The side plates of a tilting boom are welded to the ends of a pivot tube. Each plate has a 20 mm vent hole on the tube's axis, which has to be closed once welding and coating are done.

What the cover meets, from that axis:
- the plate's flat outer face, with four M8 threads on Ø108, 90° apart, through its 20 mm;
- the plate's rounded edge, at radius 77;
- a beam whose underside passes 83 mm above the axis.

It carries no working load, but it is on the outside of a machine that drives between containers. It must take knocks, and nothing on it may catch a strap or a sleeve. It has to come off with a hand key for inspection. 80 a year.

A thin lid would dent and leave four screw heads standing out. This is a plain disc of S355, Ø132 x 12 mm, turned from a sawn slice and powder coated like the plate it sits on.

The thickness follows from the screws. Their heads are sunk 8 mm and lie flush, and 4 mm of steel stays under them. M8 x 16 screws then have 12 mm in the plate and do not come through it.

Ø132 leaves 5 mm of metal outside the counterbores and stays 11 mm inside the plate's rounded edge. The outer rim has a 1.5 mm chamfer, so straps slide off. The counterbores' mouths are chamfered too, since hands touch them and paint chips from sharp edges.

The part in CadQuery (millimetres):

```python
"""Pivot cover."""

import cadquery as cq

CLEARANCE = {3: 3.4, 4: 4.5, 5: 5.5, 6: 6.6, 8: 9, 10: 11}
COUNTERBORE = {3: 6.5, 4: 8, 5: 9.5, 6: 11, 8: 14}
EDGE = 0.5
PIVOT_COVER = (132, 12)
PIVOT_CIRCLE = 108


cover = (
    cq.Workplane("XY")
    .circle(PIVOT_COVER[0] / 2)
    .extrude(PIVOT_COVER[1])
    .faces("<Z")
    .edges()
    .chamfer(EDGE)
    .faces(">Z")
    .edges()
    .chamfer(1.5)
)

# Counterbored holes whose mouths lie open to the hand, and are chamfered.
cover = (
    cover.faces(">Z")
    .workplane(origin=(0, 0, PIVOT_COVER[1]))
    .polarArray(PIVOT_CIRCLE / 2, 0, 360, 4)
    .cboreHole(CLEARANCE[8], COUNTERBORE[8], 8)
    .faces(">Z")
    .edges(cq.selectors.RadiusNthSelector(0))
    .chamfer(EDGE)
)

result = cover
```
